- Beam under a robot's thin deck that carries the feet of the rear handle to the side walls.
- Datum: deck's underside, middle of the handle; x across, y rearward.
- The walls' inturned flanges reach from x ±305 in to ±277. Their tops lie 2 mm below the datum, and that gap has to be filled at the screws.
- M5 deck screws go down into the flanges at x ±290, y 5, with 0.75 mm of scatter.
- A foam gasket lies on the flanges. Its notches for the beam's ends are 41 mm wide, centred on y 0, and reach out to x ±297.5.
- Handle feet: M6 screws from below at x ±195, y ±23.
- The deck is held to the beam by M4 screws from above at x ±258, y 25.
- Lifting pulls up with 150 N at each foot.
- Free room: 34 mm down to the cables, 49 mm to the rear, where the deck starts to bend down.
- Dry side of the deck. 200 a year.

The 2 mm gap settles the sheet: 2 mm 5052 fills it exactly, so the beam's own ends serve as the deck's spacers. They are tongues 40 mm wide that reach out to x 297 and have 6.5 mm holes for the deck screws.

Between the walls both sides bend down to make a channel 78 mm wide and 20 mm deep. The feet load it with 150 × 95 mm = 14 N m. On about 437 mm³ that is 33 MPa. The tongue is the thinnest place. At the flange's edge it sees 150 × 13 mm = 2 N m, or 73 MPa, still well under the alloy's yield of about 190 MPa.

The width leaves flat metal round the foot screws at y ±23. Two pressed-in M4 nuts take the screws from above, so the beam stays on the deck when it is lifted off. It needs no finish.

CAD program (CadQuery, mm):

```python
"""Rear cross member."""

import cadquery as cq

SIDES = (1, -1)

SHEET = 2
CLEAR = {3: 3.4, 4: 4.5, 5: 5.5, 6: 6.6, 8: 9}
CLINCH = {4: (5.4, 7.9, 2), 5: (6.4, 8.7, 2), 6: (8.7, 11, 4)}  # self-clinching nuts: hole, body, height
COVER_HOLE = 6.5
TUB_X = 305
WALL_FLANGE, TAB_X = 28, 290  # inturned flanges of the side walls, and their line of screws
DECK_SCREWS_Y = (-200, -135, 50, 285)
REAR_BRIDGE_Y = 280
FOOT_BOLT_X = 195
BOLT_Y = 23
REAR_MEMBER_SCREW = (258, 305)
WIDTH, HEIGHT = 78, 20
MEMBER_X, TONGUE_X, TONGUE_W = TUB_X - WALL_FLANGE, 297, 40  # their tongues lie on the walls, under the deck's screws


def pair(x, y):
    return [(side * x, y) for side in SIDES]


def four(x, y):
    return pair(x, y) + pair(x, -y)


BEND = 2 * SHEET  # outer radius; the inner one is the sheet's thickness
half = MEMBER_X - 3

# the two downturned sides, with their bends
inside = (
    cq.Workplane("XY", origin=(0, 0, -HEIGHT))
    .box(2 * half, WIDTH - 2 * SHEET, HEIGHT - SHEET, centered=(True, True, False))
    .edges("|X and >Z").fillet(BEND - SHEET)
)
sides = (
    cq.Workplane("XY", origin=(0, 0, -HEIGHT))
    .box(2 * half, WIDTH, HEIGHT, centered=(True, True, False))
    .edges("|X and >Z").fillet(BEND)
    .edges("|Y and <Z").fillet(4)
    .cut(inside)
)

# the web and the tongues
web = cq.Workplane("XY").rect(2 * MEMBER_X, WIDTH - 2 * BEND).extrude(-SHEET)
tongues = cq.Workplane("XY").rect(2 * TONGUE_X, TONGUE_W).extrude(-SHEET).edges("|Z").fillet(4)

member = (
    sides.union(web).union(tongues)
    .faces(">Z").workplane(origin=(0, 0, 0))
    .pushPoints(pair(TAB_X, DECK_SCREWS_Y[3] - REAR_BRIDGE_Y)).hole(COVER_HOLE)
    .pushPoints(four(FOOT_BOLT_X, BOLT_Y)).hole(CLEAR[6])
    .pushPoints(pair(REAR_MEMBER_SCREW[0], REAR_MEMBER_SCREW[1] - REAR_BRIDGE_Y)).hole(CLINCH[4][0])
)

result = member
```
